A reducer in a robot's wrist runs in oil and needs a lid that can be taken off for service. Datum: the round end face of the housing, Ø214.

- The housing has a bore of 196.02 mm, 24 mm deep, which leaves a wall of 9 mm round it.
- Inside, the reducer's flange is Ø178 and reaches to 10 mm below the face. Its screw heads lie within Ø177 and reach to 2 mm below.
- The reducer's Ø134 end stands 6.5 mm above the face, and a screw head in the centre 22 mm.
- Warm oil can raise the pressure inside by 0.37 bar.
- The wrist works between mould halves, so the lid should have no corners or projecting heads. Hall with oil mist and hose-down cleaning, IP65.
- 400 lids a year.

A wall of 9 mm is too thin for screws along the axis. I hold the lid from the side instead: its spigot has a groove 4 mm wide and 2.2 deep, for the dog points of three M5 set screws in the housing. The pressure pushes with 0.037 MPa × 30,200 mm² = 1,120 N, or 370 N on each screw. Nothing stands out. If the screws are backed out under that pressure, the lid flies off, so one of the two oil plugs in the wrist body must be opened first. The wrist's other plugs vent only rooms that are sealed off from this one. Whoever takes the lid off can't see the pressure, so I have a warning printed on the dome, in letters 6 mm high and a two-part ink that stands oil and hosing: "PRESSURE! OPEN OIL PLUG IN WRIST BODY BEFORE SET SCREWS".

The spigot is 195.96 mm and reaches 18 mm into the bore. A second groove below the first takes an O-ring of 2 mm cord, squeezed to 1.6. On its way in, the ring slides over the three screw holes, whose sharp edges can cut it. I ask the housing's designer to round them inside the bore by 1 mm, after tapping: the ring springs out by only 0.4 mm over a hole, so it meets nothing but the curve. That leaves 8 mm of the wall for the thread. The 181 mm bore passes the reducer's flange and leaves 5.3 mm of metal under the screws' groove.

Outside, a Ø212 rim 10 mm high runs into a dome that rises 30 mm more. With a 7 mm wall it clears the central screw by 11 mm.

I cast it in sand from A356, which is light and needs no die at this number. Spigot, grooves, rim and the 181 mm bore are turned; the bore clears the flange by only 1.5 mm all round, too little for a cast surface.

CAD program (CadQuery, mm):

```python
"""Dome cover."""

import math
import cadquery as cq

LEAD_IN = 0.5
PLAY = 0.04  # comes off a spigot
DOME_SEAT = 196
DOME_BORE = 181
DOME_GROOVE = (191.6, 4)
DOME_FLANGE = 212
DOME_START, DOME_END = -18, 10
DOME_RISE = 30  # the dome bears a printed warning to open an oil plug in the wrist body before the set screws
DOME_WALL = 7


def crown(radius, rise):
    """The middle (radius, z) of an arc that runs level over the axis and falls to the rim."""
    angle = math.atan2(rise, radius)
    sphere = (radius**2 + rise**2) / (2 * rise)
    return sphere * math.sin(angle), DOME_END + rise - sphere * (1 - math.cos(angle))


spigot = (DOME_SEAT - PLAY) / 2
relief = (DOME_SEAT - 3.2) / 2
groove = DOME_GROOVE[0] / 2
groove_top = -4.8
groove_bottom = groove_top - DOME_GROOVE[1]
flange = DOME_FLANGE / 2
bore = DOME_BORE / 2

# Half section as (radius, z), with a lead-in on the spigot and both edges of the flange
outside = [
    (bore, DOME_START),
    (spigot - LEAD_IN, DOME_START),
    (spigot, DOME_START + LEAD_IN),
    (spigot, -15),
    (relief, -15),
    (relief, -12.35),
    (spigot, -12.35),
    (spigot, groove_bottom),
    (groove, groove_bottom),
    (groove, groove_top),
    (spigot, groove_top),
    (spigot, 0),
    (flange - LEAD_IN, 0),
    (flange, LEAD_IN),
    (flange, DOME_END - LEAD_IN),
    (flange - LEAD_IN, DOME_END),
]

result = (
    cq.Workplane("XZ")
    .polyline(outside)
    .threePointArc(crown(flange - LEAD_IN, DOME_RISE), (0, DOME_END + DOME_RISE))
    .lineTo(0, DOME_END + DOME_RISE - DOME_WALL)
    .threePointArc(crown(bore, DOME_RISE - DOME_WALL), (bore, DOME_END))
    .close()
    .revolve(360, (0, 0, 0), (0, 1, 0))
)
```
